- Upper bearing for a wire gate on a rack. It also holds the gate at its shut and open positions.
- Datum: the hinge axis where it meets a flat ledge; x inward, y toward the loading end, angles from x.
- Ledge: x −2.6 to 9.4, y −25.5 to 18. M3 threads at x 5, y −11.5 and −20, for screws 12 long with 5.5 heads.
- Gate: 2.5 mm stainless wire. Its end points down the axis, to 1.75 below the ledge in a 3.6 mm hole there, then turns through an R5 bend into an arm whose centre runs 8.25 above the ledge.
- Arm positions: −48 degrees shut, 262.8 degrees open. A screw head must stop it when shut; the plate's step, at y −30, stops it when open.
- The arm presses down with about 12 N. It should hold against a bump but yield to a finger.
- Washed in water, no grease.
- Required: 1,000 a year.

Steel wire has to turn here without grease or metal dust, which suggests acetal. A strip 12 × 7 mm matches the ledge's width and puts its top just under the arm. It is sawn to 32 mm, then drilled, slotted and notched from above.

The end turns in a 2.6 mm hole. An 8.4 mm countersink makes room for the R5 bend, to within 0.1 mm, while the arm crosses the top face. At the notches it isn't enough: the bend would land on the edge of the hole and hold the arm up by nearly all of the 0.7 mm that it should sink. So a slot 3 mm wide and 4 mm deep runs from the hole along each notch, ending 5.2 mm from the axis. Its 3 mm cutter starts 1 mm out from the axis, not on it: the hole's edge on the block's outer side has to stay, as it carries the arm where there is no top face. The open position's slot still takes part of that edge: the arm dips there by almost 0.2 mm, then climbs onto the top face, a smaller step than out of a notch. This slot also leaves a wall of only 0.6 mm on that side, to be watched in the test below. A wider countersink would let the arm drop beside the block's outer edge and catch there.

Two V notches, 1.2 mm deep, lie at −48 and 262.8 degrees. The wire sinks about 0.7 mm into them and must climb out against the 12 N. I estimate 4 to 6 N at the gate's post, to be tested.

The first screw does two jobs. Its axis is 4 mm from the shut arm's centre line, half of 5.5 plus 2.5, so its head is the stop. Both screws pass through 3.4 mm holes, and 5 mm of each reaches the metal.

CAD program (OpenSCAD, mm):

```openscad
// Gate block.

$fn = 96;

WALL = 12;
SEAM = 234;  // where the plate steps down to the ledge
EDGE = 0.5;
GROOVE_DEPTH = 6.8;
CLEARANCE = 3.4;
CAP_HEAD = 5.5;
WIRE_D = 2.5;
GATE_ARM = 38;
GATE_Y = 264;
GATE_INSET = (GROOVE_DEPTH + WALL) / 2;
GATE_BORE = 2.6;
GATE_CORNER = [WALL - GATE_INSET, GATE_Y - SEAM + EDGE];  // from the pivot to the plate's step, which stops it open
GATE_SHUT = -48;
GATE_OPEN = 270 - (atan(GATE_CORNER[0] / GATE_CORNER[1]) + asin(WIRE_D / 2 / norm(GATE_CORNER)));
BLOCK_Y = [-25, 7];
BLOCK_H = 7;
BLOCK_MOUTH = 8.4;
NOTCH_DEPTH = 1.2;
RELIEF_W = 3;  // slots that clear the wire's bend at the notches
RELIEF_DEPTH = 4;
RELIEF_START = 1;  // the cutter's first place; the hole's edge behind it carries the arm
RELIEF_END = 5.2;
BLOCK_SCREW_X = 5;
SHUT_SCREW_Y = (BLOCK_SCREW_X * sin(GATE_SHUT) - (CAP_HEAD + WIRE_D) / 2) / cos(GATE_SHUT);
BLOCK_SCREWS = [for (y = [SHUT_SCREW_Y, BLOCK_Y[0] + 5]) [BLOCK_SCREW_X, y]];  // the first one's head stops the shut gate
eps = 0.01;

module hole(d) {
    translate([0, 0, -eps])
        cylinder(h = BLOCK_H + 2 * eps, d = d);
}

module countersink(d) {
    translate([0, 0, BLOCK_H - d / 2])
        cylinder(h = d / 2 + eps, r1 = 0, r2 = d / 2 + eps);
}

module notch(angle) {
    rotate([0, 0, angle])
        rotate([90, 0, 90])
            linear_extrude(GATE_ARM)
                translate([0, BLOCK_H])
                    circle(NOTCH_DEPTH, $fn = 4);
}

module relief(angle) {
    rotate([0, 0, angle])
        translate([0, 0, BLOCK_H - RELIEF_DEPTH])
            linear_extrude(RELIEF_DEPTH + eps)
                hull()
                    for (x = [RELIEF_START, RELIEF_END - RELIEF_W / 2])
                        translate([x, 0])
                            circle(d = RELIEF_W);
}

difference() {
    translate([GATE_INSET - WALL, BLOCK_Y[0], 0])
        cube([WALL, BLOCK_Y[1] - BLOCK_Y[0], BLOCK_H]);
    hole(GATE_BORE);
    countersink(BLOCK_MOUTH);  // room for the wire's bend while the arm crosses the top face
    for (at = BLOCK_SCREWS)
        translate(at)
            hole(CLEARANCE);
    for (angle = [GATE_SHUT, GATE_OPEN]) {
        notch(angle);
        relief(angle);
    }
}
```
